- Moving part of an outlet valve in a vacuum pump: gas lifts it, and it must close again unaided.
- Datum: the M4 screw that holds it, on the floor of an iron well. The outlet lies 32 mm away, with a rubber seat of 8 mm bore and 12 mm outside, 0.2 mm above the floor.
- The well is 14 mm wide with round ends, from 7 mm behind the screw to 44 mm beyond it.
- A rigid stop above clamps everything up to 9 mm from the screw, then rises at 5°.
- It opens up to 48 times a second, all day.
- With the pump stopped, 0.1 N/mm² presses it onto the seat.
- Covered by mineral oil up to 80 °C, with some water vapour.
- Two valves a pump, so 6,000 a year.

Opening 48 times a second rules out a hinge and a separate spring: both would wear. One flat strip does the work of both. It is stamped from 301 spring stainless, which resists the water in the oil; one die cuts outline and hole together.

The strip is 12 mm wide, enough to cover the seat, and leaves 1 mm to each wall of the well. Both ends are round, and it is 44 mm long overall with a 4.5 mm hole for the screw.

Thickness is a balance. From the clamp to the outlet's centre there are 23 mm, and the stop allows 23 × tan 5° = 2 mm of lift. At 0.3 mm thick that bends it with 3 × 190,000 × 0.3 × 2 ÷ (2 × 23²) = about 320 MPa at the clamp, and the stress grows in step with thickness. Shut, it spans the 8 mm bore under one atmosphere with only about 22 MPa.

CAD program (FreeCAD, mm):

```python
"""Valve leaf. A flat reed: its own spring lays it on the seat, and the atmosphere over the oil holds it shut."""

import FreeCAD as App
import Part
from FreeCAD import Vector

CLEAR = {3: 3.4, 4: 4.5, 5: 5.5, 6: 6.6, 8: 9}
OUTLET_Y = 15
LEAF_SCREW_Y = -17
LEAF_W = 12
LEAF_T = 0.3
LEAF_L = OUTLET_Y - LEAF_SCREW_Y

r = LEAF_W / 2
outline = Part.Wire([
    Part.LineSegment(Vector(0, -r, 0), Vector(LEAF_L, -r, 0)).toShape(),
    Part.Arc(Vector(LEAF_L, -r, 0), Vector(LEAF_L + r, 0, 0), Vector(LEAF_L, r, 0)).toShape(),
    Part.LineSegment(Vector(LEAF_L, r, 0), Vector(0, r, 0)).toShape(),
    Part.Arc(Vector(0, r, 0), Vector(-r, 0, 0), Vector(0, -r, 0)).toShape(),
])
leaf = Part.Face(outline).extrude(Vector(0, 0, LEAF_T))
leaf = leaf.cut(Part.makeCylinder(CLEAR[4] / 2, LEAF_T + 2, Vector(0, 0, -1)))

result = leaf
Part.show(result)
```
